Between a cast beam and a plate at up to 235 °C, this post passes on 14.1 kN of compression while letting little heat reach the electronics on the beam. Datum: the axis of an 11.95 mm cross pin that runs through the post and through two lugs on the plate. The lugs stand 24.5 mm apart, their tops are 15 mm above the axis, and the floor between them is 16.7 mm below it; the plate must rock 2° each way and then stop against the post. The beam's flat underside is 41 mm above the axis, with four M8 screws coming down at ±8 mm along the pin and ±11 mm across it, reaching 16 mm below that face. A tray round the post has a 34 x 44 mm opening. Yearly need: 300.

An insulating pad would creep under this load, so the metal itself has to be the poor conductor. Stainless 303 conducts about 16 W/mK, a third of carbon steel, and machines well from bar. Through this post that gives roughly 2.4 K/W.

The tongue is 24 mm wide, for 0.5 mm of play between the lugs, and 40 mm deep. The pin bears on it at 14,070 / (24 x 12) = 49 MPa. The tongue ends 16 mm below the axis; at 2° its lower edges, 20 mm out, meet the floor and stop the rocking.

Above the lugs it steps out to 30 mm at 17 mm, which clears their tops by 2 mm when the plate is level and gives the screws more metal. The M8 threads are 19 mm deep and end well above the pin's bore. The screws only hold the plate's weight, since pressing pushes the post against the beam. It is tumbled and left bare.

The part in FreeCAD (millimetres):

```python
"""Clevis."""

import FreeCAD as App
import Part
from FreeCAD import Vector

PITCH = {3: 0.5, 4: 0.7, 5: 0.8, 6: 1, 8: 1.25, 10: 1.5, 12: 1.75}
BEAM_Z = 354
JOINT_Z = 313
JOINT_D = 12
CLEVIS_W = 30
CLEVIS_D = 40
CLEVIS_SHOULDER = 17
TONGUE_W = 24
TONGUE_DROP = 16
CLEVIS_SCREWS, CLEVIS_THREAD = [(x, y) for y in (-11, 11) for x in (-8, 8)], 19


def tap_drill(d):
    return round(d - PITCH[d], 1)


def tapped(d, depth):
    """A blind thread, drilled three pitches deeper."""
    drill = tap_drill(d)
    deep = depth + 3 * PITCH[d]
    tip = 0.3 * drill
    thread = Part.makeCylinder(d / 2, depth, Vector(0, 0, -depth))
    bore = Part.makeCylinder(drill / 2, deep, Vector(0, 0, -deep))
    point = Part.makeCone(0, drill / 2, tip, Vector(0, 0, -deep - tip))
    return thread.multiFuse([bore, point]).removeSplitter()


def clevis_outline():
    """Seen along y, about the joint pin."""
    top = BEAM_Z - JOINT_Z
    half = [(TONGUE_W / 2, -TONGUE_DROP), (TONGUE_W / 2, CLEVIS_SHOULDER), (CLEVIS_W / 2, CLEVIS_SHOULDER), (CLEVIS_W / 2, top)]
    return half + [(-x, z) for x, z in reversed(half)]


pin_hole = Part.makeCylinder(JOINT_D / 2, CLEVIS_W, Vector(-CLEVIS_W / 2, 0, 0), Vector(1, 0, 0))

screw = tapped(8, CLEVIS_THREAD)
screw_holes = [screw.translated(Vector(x, y, BEAM_Z - JOINT_Z)) for x, y in CLEVIS_SCREWS]

points = [Vector(x, -CLEVIS_D / 2, z) for x, z in clevis_outline()]
profile = Part.Face(Part.makePolygon(points + points[:1]))
clevis = profile.extrude(Vector(0, CLEVIS_D, 0)).cut([pin_hole] + screw_holes)

result = clevis
Part.show(result)
```
